Offcuts fall through the slatted bed of our laser cutter and must end up in trays that are shorter than the bed. Design the sloping plate that leads them there. Two face each other across a 200 mm slot, so we need 600 a year.

Measure y from the slot's centreline and z from the floor, in mm. The bed reaches to y = 463 on each side. Its underside comes down to z = 513. The trays' rims are at z = 256. Upright end plates stand 1,470 apart and close the hopper's ends. A small roof over the gap between the trays bridges the slot; its ends need a vertical face to meet at y = 100, from z = 262 upward.

Nothing may reach beyond y = 505. The plate carries only sliding scraps, some of them still hot, in smoke and dust.

Scraps have to slide by themselves from the bed's edge to the slot, within the height between the trays and the lowered bed. The plate runs from y = 480 down to y = 100 at 30°. Pieces keep sliding as long as their friction is below tan 30° = 0.58. The top edge lies at z = 499, only 14 mm under the lowest bed position, so there is little room for a steeper slope.

It is 1.2 mm DC01, laser-cut and folded. Hot scraps can't burn it, and it carries little. Two folds stiffen the long edges over the 1,470 mm between the end plates:
- a 15 mm flange at the top, which takes the catching width to y = 495, past the bed's edge
- an 18 mm lip at the bottom, which guides scraps down to 6 mm above the trays and gives the little roof its vertical face

The plate is symmetrical end to end, so the same part turned round makes the opposite slope.

The model, in CadQuery:

```python
"""Hopper slope. Its origin lies on the slot's centreline, midway between the end plates and 280 mm above the floor."""

from math import radians, tan
import cadquery as cq

LINING = 1.2  # sheet thickness
HOPPER_W = 1470
HOPPER_RUN = 380
HOPPER_SLOT = 200
HOPPER_ANGLE = 30
HOPPER_RISE = HOPPER_RUN * tan(radians(HOPPER_ANGLE))


def make_hopper_slope():
    inner, outer = HOPPER_SLOT / 2, HOPPER_SLOT / 2 + HOPPER_RUN

    # The two bends, as (y, z) on the upper face and on the underside
    upper_bends = [(outer, HOPPER_RISE), (inner, 0)]
    under_bends = [
        (inner + LINING, -LINING * tan(radians((90 - HOPPER_ANGLE) / 2))),
        (outer + LINING * tan(radians(HOPPER_ANGLE / 2)), HOPPER_RISE - LINING),
    ]

    part = (
        cq.Workplane("YZ")
        .polyline(
            [
                (outer + 15, HOPPER_RISE),
                *upper_bends,
                (inner, -18),
                (inner + LINING, -18),
                *under_bends,
                (outer + 15, HOPPER_RISE - LINING),
            ]
        )
        .close()
        .extrude(HOPPER_W / 2, both=True)
    )

    # every bend has an inside radius of one thickness
    for bends, radius in ((upper_bends, 2 * LINING), (under_bends, LINING)):
        for y, z in bends:
            part = part.edges("|X").edges(cq.selectors.NearestToPointSelector((0, y, z))).fillet(radius)
    return part


result = make_hopper_slope()
```
